This is the front cover on the left flank, as seen from ahead of the machine, of a tracked machine's engine bay.

Background: the flank is a flat upright steel plate. Positions are (y rearward, z above ground) in mm, on the plate's outer face.

- Cover the plate's window, with corners at (560, 690), (990, 580), (990, 750), (800, 815) and (560, 825).
- Four M6 threads hold it: (515, 700), (515, 835), (1035, 560), (1035, 770).
- The plate's top edge follows an arc of radius 1,028 about (640, -158). The hood's rim follows one of radius 1,130 about the same point. Close the band between them.
- Above the plate's edge, 25 mm inboard is free.
- A bulkhead ends at y = 486; the next cover starts at y = 1,062.
- Full sun, a swing of 40 K, branches and mud. No structural load.
- Four a year, without production tooling.

A light, curved cover at four a year points to vacuum forming: one simple tool, then trimming and drilling on the router. I use 4 mm ASA, which stands sun without paint.

The panel runs from y = 488 to 1,058, clear of the bulkhead and the next cover. Its lower edge falls from z = 676 to 512, which keeps it 30 mm or more below the window. The top edge has a radius of 1,127, so 3 mm stays open to the hood.

That leaves 99 mm of sheet standing free above the steel. A band there is dished about 17 mm inward, which stiffens it. The dish starts at a radius of 1,040, 12 beyond the plate's edge, and runs out in a 30° ramp at y = 1,028.

ASA grows more than steel: over the 588 mm between the two screws farthest apart, about 588 x 0.000083 x 40 = 1.95 mm. The holes are therefore 8 mm for M6, which gives 2 mm between two of them, just enough, under rubber washers.

The model, in CadQuery:

```python
"""Left front panel. The brief's y and z are drawn as x and y; z = 0 is the plate's outer face, and outward is -z."""

from math import radians, tan
import cadquery as cq

HOOD_AXIS, RIM_R, SKIN = (640, -158), 1130, 4
PANEL_FROM, PANEL_SEAM, PANEL_TO, PANEL_LOW = 488, 1060, 1258, (676, 455)
SCOOP_R, SCOOP_DEPTH, SCOOP_END, SCOOP_RAMP = (1040, 1058, 1116), 18, 1028, 30
FRONT_PANEL_SCREWS = [(515, 700), (515, 835), (1035, 560), (1035, 770)]
PANEL_HOLE = 8  # wide, under rubber washers, so that the panels can grow in the sun


def space_behind(spine, d, r):
    """All that lies behind the line at the distance d from the middle line spine, which is bent with the radius r, turned about the hood's axis."""
    points = [cq.Vector(*p) for p in spine]
    first, last = points[0], points[-1]
    profile = cq.Workplane("XZ", origin=(*HOOD_AXIS, 0)).moveTo(first.x, 40).lineTo(first.x, first.y + d)
    for before, p, after in zip(points, points[1:], points[2:]):
        u, v = (p - before).normalized(), (after - p).normalized()
        length = r * tan(u.getAngle(v) / 2)
        start = p - u * length + cq.Vector(-u.y, u.x) * d
        stop = p + v * length + cq.Vector(-v.y, v.x) * d
        profile = profile.lineTo(start.x, start.y).tangentArcPoint((stop.x, stop.y), relative=False)
    return profile.lineTo(last.x, last.y + d).lineTo(last.x, 40).close().revolve(180, (0, 0, 0), (0, 1, 0))


def ramp(y, z, end):
    """Block behind the ramp that closes the scoop; its face lies z outward from the chassis side."""
    return (
        cq.Workplane("XZ", origin=(0, 700, 0))
        .polyline([(y - (z + 30) / tan(radians(SCOOP_RAMP)), 30), (y, -z), (end + 60, -z), (end + 60, 30)])
        .close()
        .extrude(-290)
        .edges(cq.selectors.NearestToPointSelector((y, 845, -z)))
        .fillet(12 + z)
    )


def panel_skin(end):
    """The side's whole sheet with its scoop, which a ramp closes at y = end."""
    low, deep, high = SCOOP_R
    middle = -SKIN / 2
    spine = [(560, middle), (low, middle), (deep, middle + SCOOP_DEPTH), (high, middle), (1250, middle)]
    return (
        space_behind(spine, -SKIN / 2, 8 + SKIN / 2)
        .union(ramp(end, SKIN, end))
        .cut(ramp(end + SKIN * tan(radians(SCOOP_RAMP / 2)), 0, end))
        .cut(space_behind(spine, SKIN / 2, 8 + SKIN / 2))
    )


def panel_outline(y0, y1):
    low = [(y, PANEL_LOW[0] + (PANEL_LOW[1] - PANEL_LOW[0]) * (y - PANEL_FROM) / (PANEL_TO - PANEL_FROM)) for y in (y0, y1)]
    rim = cq.Workplane("XY", origin=(*HOOD_AXIS, -40)).circle(RIM_R - 3).extrude(80)
    return (
        cq.Workplane("XY", origin=(0, 0, -40))
        .polyline([*low, (y1, 1000), (y0, 1000)])
        .close()
        .extrude(80)
        .intersect(rim)
        .edges("|Z")
        .fillet(5)
    )


y0 = PANEL_FROM
y1 = PANEL_SEAM - 2
screws = FRONT_PANEL_SCREWS
end = SCOOP_END

holes = cq.Workplane("XY", origin=(0, 0, -40)).pushPoints(screws).circle(PANEL_HOLE / 2).extrude(80)

result = panel_skin(end).intersect(panel_outline(y0, y1)).cut(holes)
```
